- Job: closes one end of a welded water bath and carries that end on the base plate.
- Datum: the base plate's top face, the bath's centre line, and the plane where the trough ends.
- Trough: U-shaped, 244 mm wide outside. Its underside is 23.5 mm above the base and its top edge 201 mm. It is welded to this part along its floor and both sides.
- A flat flange is welded along the top, at 201 mm.
- Base: two M4 studs, 21 mm outward from the trough's end and 95 mm to each side of the centre line. They stand 9.5 mm high.
- Load: half of 110 N of water, rack and tubes.
- Environment: water at up to 95 °C with traces of solvent. The base should stay cool.
- Room: 50 mm outward from the trough's end.
- 200 a year.

One sheet can do both jobs. It closes the trough, runs on down past its underside and folds outward into a foot, so no separate legs have to be welded on.

I take 1 mm stainless 316, laser-cut and folded once. The load is only 55 N on a section of 248 mm². Thin stainless also slows the heat: the 23.5 mm of free leg passes about 15 × 0.000248 × 75/0.0235 = 12 W to the base.

The sheet is 248 mm wide, 2 mm more than the trough on each side, which gives the fillet weld a land. It ends at 201 mm, where the flange lies on its edge.

The foot reaches 30 mm out, 9 mm past the studs, with its corners rounded to 15 mm. Its two holes are 4.5 mm, so that a welded tank still drops over the studs.

CAD program (FreeCAD, mm):

```python
"""Tank end. Closes the trough and runs on down as a leg; its wet face is x = 0.

Heights count from the ground under the machine's feet: the base plate's top face is z = 20.5.
"""

import math

import FreeCAD as App
import Part
from FreeCAD import Vector

FOOT_H = 18
DECK = 240  # height of the bath deck
TANK_L, TANK_W = 286, 242  # inside
RIM_DROP = 10
TANK_T = 1
GASKET_T = 10
GASKET_SQUEEZE = 3
FLANGE_T = 1.5
TANK_TOP = DECK - RIM_DROP - GASKET_T + GASKET_SQUEEZE - FLANGE_T
TANK_LEG, TANK_STUDS = 30, (164, 95)
BASE_T = 2.5
FLOOR = FOOT_H + BASE_T
CLEAR_M4 = 4.5
SIDES = (-1, 1)

TANK_SIDE = TANK_W / 2 + TANK_T
END_HALF = TANK_SIDE + 2  # a land for the fillet weld


def bent_sheet(top, floor, leg, thickness, radius, y):
    """Section of a bent sheet, upright at x = 0 with its leg along +x; radius is inside the bend."""
    bend = radius + thickness

    def at(x, z):
        return Vector(x, y, z)

    def on_bend(r):
        d = bend - r * math.sqrt(0.5)
        return at(d, floor + d)

    outer = Part.Arc(at(0, floor + bend), on_bend(bend), at(bend, floor)).toShape()
    inner = Part.Arc(at(bend, floor + thickness), on_bend(radius), at(thickness, floor + bend)).toShape()
    foot = Part.makePolygon([at(bend, floor), at(leg, floor), at(leg, floor + thickness), at(bend, floor + thickness)])
    wall = Part.makePolygon([at(thickness, floor + bend), at(thickness, top), at(0, top), at(0, floor + bend)])
    return Part.Face(Part.Wire([outer] + foot.Edges + [inner] + wall.Edges))


end = bent_sheet(TANK_TOP, FLOOR, TANK_LEG, TANK_T, 2 * TANK_T, -END_HALF).extrude(Vector(0, 2 * END_HALF, 0))

corners = [
    e for e in end.Edges
    if abs(e.CenterOfMass.x - TANK_LEG) < 1e-4 and abs(abs(e.CenterOfMass.y) - END_HALF) < 1e-4
]
end = end.makeFillet(TANK_LEG / 2, corners)

for side in SIDES:
    stud = Vector(TANK_STUDS[0] - TANK_L / 2, side * TANK_STUDS[1], FLOOR - 1)
    end = end.cut(Part.makeCylinder(CLEAR_M4 / 2, TANK_T + 2, stud))

result = end
Part.show(result)
```
